Fitters lift a spring-loaded pawl in a truck's brake adjuster by this knob, with cold, greasy hands or a screwdriver.

- It sits on a stem of soft steel that comes up through a hexagon cap, 19 mm across flats. Heights are from the cap's top face.
- The stem is 5 mm thick up to a shoulder at 0.6 mm. Above it a 3.95 mm spigot reaches to 6.5 mm once staked.
- Lift: 1.5 mm against up to 20 N. It must never come off.
- With the pawl seated, the button may not touch the cap.
- Nothing may stand higher than 10 mm, even when lifted.
- It is exposed to salt and mud, and should be easy to see.
- Yearly number: 50,000.

It must give a grip in 6.5 mm of height. The head is 14 mm across and 3.5 mm thick, on an 8 mm neck, which leaves 3 mm above the cap for a screwdriver's blade. Forty straight knurls help greasy fingers.

The neck rests on the stem's shoulder, so the 0.6 mm gap to the cap is kept and the pawl can seat. The spigot passes a 4 mm hole and is staked into a 90 degree countersink, 5.6 mm wide. The stake lies flush with the top and can't shake loose like a thread. The countersink has 4.8 mm³ to fill round the spigot, and a centre punch's dimple, 2.4 mm wide and 1.2 mm deep, pushes out only 1.8 mm³, so the spigot must stand about 0.25 mm proud before it is staked.

Sintered steel suits the number: the die forms the knurl along the pressing direction, and the upper punch forms the countersink. The chamfers are 0.4 mm. Yellow zinc protects it and shows up against dirt; the pores should be sealed before plating.

The model, in FreeCAD:

```python
"""Button, along z. The cap's top face, from which the brief gives heights, is at z = 31."""

import math

import FreeCAD as App
import Part
from FreeCAD import Vector

BOSS_Z = 26
CAP_T = 3.5
GASKET_T = 1.5
BUTTON_D = 14
BUTTON_T = 3.5
BUTTON_Z = 37.5
BUTTON_EDGE = 0.4
KNURLS = 40
KNURL_DEPTH = 0.35
STAKE_D = 5.6
STEM_END_D = 4
BUTTON_NECK_D = 8
BUTTON_GAP = 0.6  # keeps the button off the cap, so that the pawl seats in the teeth
CAP_Z = BOSS_Z + GASKET_T
SHOULDER_Z = CAP_Z + CAP_T + BUTTON_GAP


def polar(r, angle):
    return r * math.cos(math.radians(angle)), r * math.sin(math.radians(angle))


def knurl_outline():
    """The corners of the button's straight knurl."""
    tooth = [(0, KNURL_DEPTH), (0.35, 0), (0.65, 0)]
    return [polar(BUTTON_D / 2 - sunk, (k + part) * 360 / KNURLS) for k in range(KNURLS) for part, sunk in tooth]


corners = [Vector(x, y, BUTTON_Z - BUTTON_T + BUTTON_EDGE) for x, y in knurl_outline()]
knurl = Part.Face(Part.makePolygon(corners + corners[:1])).extrude(Vector(0, 0, BUTTON_T - 2 * BUTTON_EDGE))

neck = Part.makeCylinder(BUTTON_NECK_D / 2, BUTTON_Z - BUTTON_T - SHOULDER_Z, Vector(0, 0, SHOULDER_Z))

disc = Part.makeCylinder((BUTTON_D - 2 * KNURL_DEPTH - 0.3) / 2, BUTTON_T, Vector(0, 0, BUTTON_Z - BUTTON_T))
disc = disc.makeChamfer(BUTTON_EDGE, [e for e in disc.Edges if isinstance(e.Curve, Part.Circle)])

hole = Part.makeCylinder(STEM_END_D / 2, BUTTON_Z - SHOULDER_Z + 2, Vector(0, 0, SHOULDER_Z - 1))
sink_depth = (STAKE_D - STEM_END_D) / 2
countersink = Part.makeCone(STEM_END_D / 2, STAKE_D / 2, sink_depth, Vector(0, 0, BUTTON_Z - sink_depth))

button = disc.multiFuse([knurl, neck]).cut(hole).cut(countersink).removeSplitter()

result = button
Part.show(result)
```
